Design the centre conductor of an SHV jack on a vacuum gauge head. It links the cable plug directly to the gauge's anode pin, with no soldered lead. All depths are measured down from the jack's mouth, on one axis.

- Plug end: a Ø1.35 pin, starting 5 mm down and straight for at least 5 mm.
- PTFE insulator: bore Ø4.9 down to 16, hole Ø2.03 from 16 to 19, then bore Ø4.2 below. The part enters from below.
- Anode: Ø1.5 molybdenum, its top 24 down, pointed over the first 0.7 mm to Ø0.7. It stands in a ceramic post whose top is 26.5 down.
- Plugging pushes the part down and unplugging pulls it up; it must stay in place.
- The whole jack is lifted off the anode for service and pushed back on without sight of the joint.
- Up to 3.3 kV DC and 0.7 mA, in air. Bakes at 150 °C with the cable removed.
- Yearly need: 1,500.

The anode must be gripped by a blind push, and released again at service, so the lower end is a spring socket. Beryllium copper keeps its spring at 150 °C, where brass would relax. The part is turned from bar, slit last and plated with 1 µm of gold against tarnish.

The socket's Ø1.4 bore is 0.1 under the anode. A 1 mm slit makes two tines 6.5 mm long. Touching at its edges, each bends out 0.068 mm, 5 mm from its root: 3 x 130,000 x 0.41 x 0.068 / 5² = 435 MPa, which the hardened alloy bears. The mouth is countersunk to Ø2 to catch the anode's point. Full-diameter grip is only about 1.2 mm long.

A Ø4.1 bead centres the part in the Ø4.2 bore and stops under the insulator's shoulder, so unplugging cannot pull it out. The Ø2.05 stem is a press fit in the Ø2.03 hole. If plugging overcomes that, the ceramic post stops the socket after 0.3 mm. A short cone leads the stem into its hole.

The model, in FreeCAD:

```python
"""Contact. Z runs up towards the plug, from 0 at the socket's lower end, 26.2 below the jack's mouth."""

import FreeCAD as App
import Part
from FreeCAD import Vector

EDGE, FINE_EDGE = 0.3, 0.1  # edge breaks
SEAM_Z = 44.5
SKIRT_H = 1.5
POLE_H = 10.5
PILOT_H = 1
SEAT_H = 5
SEAL_GAP = 1.5
PIN_D = 1.5
CERAMIC_H = 7
MOAT_H = 2.5
POST_H = 5
CAP_H = 12
BASE_T = 2
SHELL_H = 22
WELL_DOWN = 16
NOSE_BORE = 4.2
NOSE_GAP = 0.3
STEM_HOLE, STEM_GRIP, BEAD_D = 2.03, 3, NOSE_BORE - 0.1  # a bead centres and stops the contact
TIP_D, TIP_L, TIP_DOWN, TIP_CONE, STEM_D = 1.35, 5.3, 5, 0.6, STEM_HOLE + 0.02
SOCKET_D, SOCKET_BORE, SOCKET_DEPTH, SOCKET_SLIT = 2.5, PIN_D - 0.1, 6.5, 1  # two tines spring on the anode
POLE_Z = SEAM_Z + SKIRT_H
CAP_Z = POLE_Z + POLE_H - PILOT_H
SEAT_Z = POLE_Z + POLE_H - SEAT_H
CERAMIC_Z = SEAT_Z + SEAL_GAP
CUSHION_Z = CERAMIC_Z + CERAMIC_H
SHELL_Z = CAP_Z + CAP_H + BASE_T
TOP_Z = SHELL_Z + SHELL_H
NOSE_Z = CUSHION_Z - MOAT_H + NOSE_GAP
CONTACT_Z = CUSHION_Z + POST_H + NOSE_GAP
WELL_AT = TOP_Z - WELL_DOWN - NOSE_Z
NOSE_DEPTH = WELL_AT - STEM_GRIP
SOCKET_L = NOSE_Z + NOSE_DEPTH - CONTACT_Z
CONTACT_L = TOP_Z - TIP_DOWN - CONTACT_Z

root = CONTACT_L - TIP_L
profile = [
    # socket
    (0, SOCKET_DEPTH), (SOCKET_BORE / 2, SOCKET_DEPTH),
    (SOCKET_BORE / 2, EDGE), (SOCKET_BORE / 2 + EDGE, 0),
    (SOCKET_D / 2, 0), (SOCKET_D / 2, SOCKET_DEPTH),
    # bead
    (BEAD_D / 2 - FINE_EDGE, SOCKET_DEPTH), (BEAD_D / 2, SOCKET_DEPTH + FINE_EDGE),
    (BEAD_D / 2, SOCKET_L - FINE_EDGE), (BEAD_D / 2 - FINE_EDGE, SOCKET_L),
    # stem and tip
    (STEM_D / 2, SOCKET_L), (STEM_D / 2, root - TIP_CONE),
    (TIP_D / 2, root), (TIP_D / 2, CONTACT_L - EDGE),
    (TIP_D / 2 - EDGE, CONTACT_L), (0, CONTACT_L),
]
points = [Vector(x, 0, z) for x, z in profile]
face = Part.Face(Part.makePolygon(points + points[:1]))
contact = face.revolve(Vector(0, 0, 0), Vector(0, 0, 1), 360)

slit = Part.makeBox(2 * SOCKET_D, SOCKET_SLIT, 2 * SOCKET_DEPTH,
                    Vector(-SOCKET_D, -SOCKET_SLIT / 2, -SOCKET_DEPTH))
contact = contact.cut(slit).removeSplitter()

result = contact
Part.show(result)
```
